- Lies between a battery and its metal tray in a robot that drives over steps. It should damp knocks and keep the battery off the screw heads.
- Battery: flat underside 320 x 190, 7.9 kg.
- Tray: flat floor, 325 x 195 inside.
- From the tray's middle, four M4 button heads stand at x ±120, y ±65, each 7.6 in diameter and 2.2 high.
- The battery's top may be at most 92 above the tray's floor; the battery itself is 85 high.
- 300 a year; temperatures of a closed box in the sun.

EPDM stands the heat of a closed box. It is cut from 6 mm sheet on a steel-rule die in one stroke, holes and window included.

The height allows up to 7 mm. At 6 mm the battery sits 3.8 above the screw heads. Its weight can't close that gap: 78 N on about 27,000 mm² is 2.9 kPa, which hardly dents rubber. The rest of the thickness is there for knocks.

The pad measures 280 x 170, inside the battery's outline, so its edges stay clear of the tray's folds. A window of 200 x 100 saves weight and leaves a frame 40 and 35 wide near the battery's edges, where it rests most steadily.

Holes of 12 clear the 7.6 mm screw heads by 2.2 all round, enough for a pad glued in by hand.

The model, in CadQuery:

```python
"""Battery pad."""

import cadquery as cq

BATTERY = (320, 190, 85)
BATTERY_Y = 110
PAD_T = 6
BATTERY_FEET = [(x, BATTERY_Y + y) for x in (-120, 120) for y in (-65, 65)]

BAY_FEET = [(x, y - BATTERY_Y) for x, y in BATTERY_FEET]

window = (
    cq.Workplane("XY")
    .rect(BATTERY[0] - 120, BATTERY[1] - 90)
    .extrude(PAD_T)
    .edges("|Z")
    .fillet(8)
)

pad = (
    cq.Workplane("XY")
    .rect(BATTERY[0] - 40, BATTERY[1] - 20)
    .extrude(PAD_T)
    .edges("|Z")
    .fillet(8)
    .cut(window)
    .cut(cq.Workplane("XY").pushPoints(BAY_FEET).circle(12 / 2).extrude(PAD_T))
)

result = pad
```
